The moving column of a laser marker's lift carries the head inside a fixed column. Measure x right from its middle, y back from a guide tongue's middle, z up from the drive block it stands on.

Two ball runners, 20 wide and 40 long, carry it. Their faces lie at x -21.5, centred on y -0.5, at z 23 and -65; their M3 threads are 15 across, 16 apart. The 9 mm rail reaches in to x -25. The tongue, 4.8 wide, ends at x 24.9. The head's saddle sits at z 168. Below z 0 the drive fills everything right of x -14 (ahead of y -2, only right of x -7.5) or behind y 10. A sensor board, x -15 to 19, lies inside on the front wall and is fitted from behind.

Fixed faces lie at x -31 and 28.5, y -16 and 13. A 50 N hand on the head, 184.5 ahead of the rail, puts 105 N on each runner. 2,000 a year.

The board and the runners' screws go in from behind, so the column is an open channel, 56 wide and 22.5 deep. Its section is constant, which suits a 6063-T6 extrusion, milled afterwards.

The left wall is 12 thick, since the runners lie 6.5 deep in it and 5.5 remain under their screws. It alone runs on 90 below the foot, as a leg beside the drive to the lower runner. At its root the hand causes 105 x 65/(5.5 x 22.5²/6) = 15 N/mm². Both runners bear on the front flank of one rebate, which lines them up.

Above the rebate, a groove 9.6 wide clears the rail. The right groove, 5.6 x 3.5, leaves 0.4 round the tongue, so the tongue can't fight the rail.

The front wall is 5 thick. The upper runner's front screws lie in line with it, so a pocket 3.5 deep makes room for heads and key. The hollow, 35.5 wide, takes the 34 mm board.

The part in FreeCAD (millimetres):

```python
"""Inner column."""

import FreeCAD as App
import Part
from FreeCAD import Vector

FOOT_H = 3
COLUMN_W = 74
COLUMN_SIDE = 6
COLUMN_IN = COLUMN_W / 2 - COLUMN_SIDE
GUIDE_Y = -15
RAIL_Y = -15.5
RAIL_SEAT = 0.5
RUNNER_W = 20
RUNNER_H = 10
RUNNER_ACROSS = 15
LONG_RUNNER_PITCH = 16  # of its threads, along the rail
RUNNER_HEIGHTS = (189, 277)
RAIL_X = -COLUMN_IN - RAIL_SEAT
RUNNER_X = RAIL_X + RUNNER_H
STROKE = 120
ANCHOR_Z = 72
MOTOR_L = 51
NUT_BLOCK_H = 8
MAGNET_Z = 275
LIMIT_X = 13
LIMIT_T = 1
LIMIT_HOLES = [(-52, 0), (30, 0), (74, -23)]
INNER_W, INNER_D, INNER_H = 56, 25, 168
INNER_IN, INNER_FRONT, INNER_BACK_T = (-16, 19.5), 5, 2.5
WEB_Y = INNER_FRONT - INNER_D / 2
GROOVE_W, GROOVE_D = 5.6, 3.5
RAIL_GROOVE_W, LEG_L, LEG_R = 9.6, 90, 5  # the left wall runs on down as a leg, to the lower runner
REBATE_TOP, REBATE_R = 45.5, 3  # both runners lie in one rebate, against its front flank
KEY_POCKET, KEY_POCKET_D, KEY_POCKET_R = (22, 28), 3.5, 3  # in the web, for the upper runner's front screws
INNER_SCREW_X, INNER_SCREW_Z, INNER_SCREW_SUNK = 22, (52, 147.5), 1.6  # their domes pass into the outer column
INNER_END_HOLES = [(x, y) for x in (-20.5, 23.5) for y in (-7.5, 6.5)]
NUT_BLOCK_HOLES = [(24.5, y) for y in (-8, 6.5)]
INNER_DOWEL_HOLES = [(x, -10) for x in (-14, 14)]
INNER_Z = ANCHOR_Z + FOOT_H + MOTOR_L + NUT_BLOCK_H + STROKE
SADDLE_T = 12
PIVOT_Z = 82
BRIDGE_Z = (-9, 7)
ROD_X = -9
ROD_L = 195
ROD_THREAD_L = 8
ROD_Z = PIVOT_Z + BRIDGE_Z[1] - ROD_THREAD_L
SENSOR = (13.4, 6, 12)
SENSOR_FOOT = (6, 3.5)
SENSOR_PITCH = 7
SENSOR_TRAVEL = 62  # the head sinks so far past the landed probe until the rod's tip darkens the sensor; 11 more are free
CLIP_T = 0.3
LEG_CLIP = (4.5, -87)
PITCH = {2: 0.4, 2.5: 0.45, 3: 0.5, 4: 0.7, 5: 0.8}
CLEARANCE = {2: 2.2, 2.5: 2.9, 3: 3.4, 4: 4.5, 5: 5.5}
HEAD_SUNK = {2.5: 3, 3: 3.5, 4: 4.5, 5: 6}
DOWEL_PRESS = -0.01
DOWEL_ROOM = 1
UP = Vector(0, 0, 1)
DOWN = Vector(0, 0, -1)
RIGHT = Vector(1, 0, 0)
LEFT = Vector(-1, 0, 0)
REAR = Vector(0, 1, 0)
SIDES = (-1, 1)


def facing(point, way, x_way=None):
    """A place whose z axis points the given way."""
    if x_way is None:
        x_way = REAR if way.x else RIGHT
    return App.Placement(Vector(*point), App.Rotation(x_way, way.cross(x_way), way, "ZXY"))


def shift(x, y, z):
    return App.Placement(Vector(x, y, z), App.Rotation())


LIFT_RUNNERS = [facing((RAIL_X, RAIL_Y, z), RIGHT, UP) for z in RUNNER_HEIGHTS]
INNER = shift(0, GUIDE_Y, INNER_Z)
LIMIT = facing((LIMIT_X, GUIDE_Y + WEB_Y, MAGNET_Z + STROKE / 2), REAR, UP)
SADDLE = INNER * shift(0, 0, INNER_H)
FOCUS_SENSOR = facing((ROD_X, GUIDE_Y + WEB_Y, ROD_Z + ROD_L + SENSOR_TRAVEL), REAR, LEFT)
CLIP = INNER * facing((INNER_IN[0], *LEG_CLIP), RIGHT)


def seats(place, way, points):
    """Screw seats at points of a place, with the heads looking one way."""
    return [place * facing(point, way) for point in points]


def corners(width, length):
    return [(x * width / 2, y * length / 2) for x in SIDES for y in SIDES]


def level(points, z):
    return [(x, y, z) for x, y in points]


# Screws: diameter, length, seats, and the spare pitches where they differ
LIFT_RUNNER_SCREWS = (3, 8, [seat for runner in LIFT_RUNNERS for seat in seats(runner, UP, level(corners(LONG_RUNNER_PITCH, RUNNER_ACROSS), INNER_IN[0] - RAIL_X))])
LIMIT_SCREWS = (2, 3, seats(LIMIT, UP, level(LIMIT_HOLES, LIMIT_T)))
NUT_BLOCK_SCREWS = (2.5, 12, seats(INNER, DOWN, level(NUT_BLOCK_HOLES, HEAD_SUNK[2.5] - NUT_BLOCK_H)))
INNER_SCREWS = (3, 6, seats(INNER, REAR, [(side * INNER_SCREW_X, INNER_D / 2 - INNER_SCREW_SUNK, z) for side in SIDES for z in INNER_SCREW_Z]))
SADDLE_SCREWS = (4, 16, seats(SADDLE, UP, level(INNER_END_HOLES, SADDLE_T - HEAD_SUNK[4])))
CLIP_SCREWS = (2, 3, [CLIP * shift(0, 0, CLIP_T)])
SENSOR_SCREWS = (2, 6, seats(FOCUS_SENSOR, UP, [(side * SENSOR_PITCH / 2, (SENSOR[1] + SENSOR_FOOT[0]) / 2, SENSOR_FOOT[1]) for side in SIDES]), 1.5)
# ISO 2338 pins; each seat lies in the joint, and looks into the piece that slips over the pin.
COLUMN_DOWELS = (2, 8, seats(SADDLE, UP, level(INNER_DOWEL_HOLES, 0)))


def block(x, y, z):
    """A box between the given limits."""
    return Part.makeBox(x[1] - x[0], y[1] - y[0], z[1] - z[0], Vector(x[0], y[0], z[0]))


def pocket(x, y, z, way, radius):
    """A pocket or window along the given way, with a cutter's corners."""
    box = block(x, y, z)
    edges = [e for e in box.Edges if abs(e.tangentAt(e.FirstParameter).dot(way)) > 0.9]
    return box.makeFillet(radius, edges)


def bore(spot, d, depth):
    """A hole under a seat of the product, as the column sees it."""
    hole = Part.makeCylinder(d / 2, depth, Vector(0, 0, -depth))
    return hole.transformed((INNER.inverse() * spot).toMatrix())


def clearance_holes(screws, depth):
    """Holes that the screws pass."""
    d, length, spots = screws
    return [bore(spot, CLEARANCE[d], depth) for spot in spots]


def tapped_holes(d, length, spots, spare=2, through=0):
    """Threads for the screws: blind, with the tap drill's extra depth, or through to that depth under the seat."""
    # spare: in a blind hole, the pitches that the tap runs past the tip, and the drill past the tap
    pitch = PITCH[d]
    thread_depth = length + spare * pitch
    holes = []
    for spot in spots:
        holes.append(bore(spot, d, through or thread_depth))
        if not through:
            holes.append(bore(spot, d - pitch, thread_depth + spare * pitch))
    return holes


def dowel_holes(d, length, spots):
    """Reamed holes: a press fit behind the seats."""
    return [bore(spot, d + DOWEL_PRESS, length / 2 + DOWEL_ROOM) for spot in spots]


rail_y, side = RAIL_Y - GUIDE_Y, INNER_W / 2
height = (-LEG_L, INNER_H)
column = block((-side, side), (-INNER_D / 2, INNER_D / 2 - INNER_BACK_T), height)
front_edges = [e for e in column.Edges if e.BoundBox.ZLength > 1 and e.CenterOfMass.y < 0]
column = column.makeFillet(0.5, front_edges)

cuts = []
for x, y, width in ((side, 0, GROOVE_W), (-side, rail_y, RAIL_GROOVE_W)):
    cuts.append(block((x - GROOVE_D, x + GROOVE_D), (y - width / 2, y + width / 2), height))
cuts.append(pocket(INNER_IN, (WEB_Y, INNER_D), height, UP, 0.4))
# all beside the leg
cuts.append(pocket((INNER_IN[0], INNER_IN[0] + 2 * INNER_W), (-INNER_D, INNER_D), (-2 * LEG_L, 0), REAR, LEG_R))
# the runners' rebate
rebate_y = rail_y - RUNNER_W / 2
cuts.append(pocket((-side, RUNNER_X), (rebate_y, rebate_y + 2 * RUNNER_W), (REBATE_TOP - 2 * LEG_L, REBATE_TOP), RIGHT, REBATE_R))
key_z = RUNNER_HEIGHTS[1] - INNER_Z
cuts.append(pocket(
    (INNER_IN[0], INNER_IN[0] + KEY_POCKET[0]),
    (WEB_Y - KEY_POCKET_D, WEB_Y + KEY_POCKET_D),
    (key_z - KEY_POCKET[1] / 2, key_z + KEY_POCKET[1] / 2),
    REAR, KEY_POCKET_R))

cuts += clearance_holes(LIFT_RUNNER_SCREWS, INNER_IN[0] - RUNNER_X)
for screws in (NUT_BLOCK_SCREWS, SADDLE_SCREWS, INNER_SCREWS, SENSOR_SCREWS, LIMIT_SCREWS):
    cuts += tapped_holes(*screws)
cuts += tapped_holes(*CLIP_SCREWS, through=CLIP_T + INNER_IN[0] - RUNNER_X)
cuts += dowel_holes(*COLUMN_DOWELS)

for tool in cuts:
    column = column.cut(tool)

result = column.removeSplitter()
Part.show(result)
```
